A 250 mL amber bottle of uranyl acetate needs a closure that lets one 3.2 mm tube dip to the bottom and a second one let air in. The bottle's neck has a 30 mm bore and a lip 41 mm across; a GL45 screw cap, 3 mm thick at its top with a 34 mm opening, presses the closure on the lip. The dip tube comes down from a tap above, 4 mm behind the bottle's axis, and must hang straight; the user pushes both tubes through by hand at each change of bottle. At 80 instruments a year with one such bottle each, 80 are needed.

Stain wets the closure whenever a tube is drawn through it. PTFE is inert to uranyl acetate and slippery, so it is turned from PTFE bar.

Three steps fit the neck and cap. A 29.5 mm plug, 6 long, centres it in the bore. A flange 41 across and 3 thick lies on the lip, where the cap squeezes it. A 33.5 mm boss passes the cap's opening and stands 4 mm above it, enough to take hold of.

Both tube holes are 3.3 mm, so a 3.2 mm tube slides by hand with little gap for vapour. They are 16 mm long, five times the tube's diameter, which keeps the dip tube upright. One lies 4 mm off the axis under the tap; the vent is on the other side, about 13 mm away, so that fingers can hold one tube while moving the other.

The part in build123d (millimetres):

```python
"""Stain stopper."""

from build123d import *

TUBE_HOLE = 3.3
STOPPER_D, STOPPER_FLANGE, STOPPER_FLANGE_T, STOPPER_PLUG, STOPPER_PLUG_H = 33.5, 41, 3, 29.5, 6
STAIN_STOPPER_H = 10
STAIN_HOLES = [(-4, 0), (8, 5)]  # dip tube, vent


def outline(points, radii=()):
    """A closed polygon; radii rounds its corners, in order."""
    with BuildSketch() as sketch:
        area = sum(a[0] * b[1] - a[1] * b[0] for a, b in zip(points, [*points[1:], points[0]]))
        Polygon(*(points if area > 0 else points[::-1]), align=None)
        for point, radius in zip(points, radii):
            if radius:
                fillet(sketch.vertices().sort_by_distance((*point, 0))[0], radius)
    return sketch.sketch


def half_section(points, radii=()):
    """(radius, height) corners of a round piece, ready to revolve about Z."""
    return Plane.XZ * outline(points, radii)


def stopper_profile(height):
    """(radius, height) from the bottle's lip: plug in the neck, flange under the cap, boss through the cap's opening."""
    plug, flange, boss = STOPPER_PLUG / 2, STOPPER_FLANGE / 2, STOPPER_D / 2
    return [(0, -STOPPER_PLUG_H), (plug - 1, -STOPPER_PLUG_H), (plug, 1 - STOPPER_PLUG_H), (plug, 0), (flange, 0), (flange, STOPPER_FLANGE_T),
            (boss, STOPPER_FLANGE_T), (boss, height - 1), (boss - 1, height), (0, height)]


with BuildPart() as stopper:
    revolve(half_section(stopper_profile(STAIN_STOPPER_H)), Axis.Z)
    with Locations(*[(x, y, STAIN_STOPPER_H) for x, y in STAIN_HOLES]):
        Hole(TUBE_HOLE / 2)

result = stopper.part
```
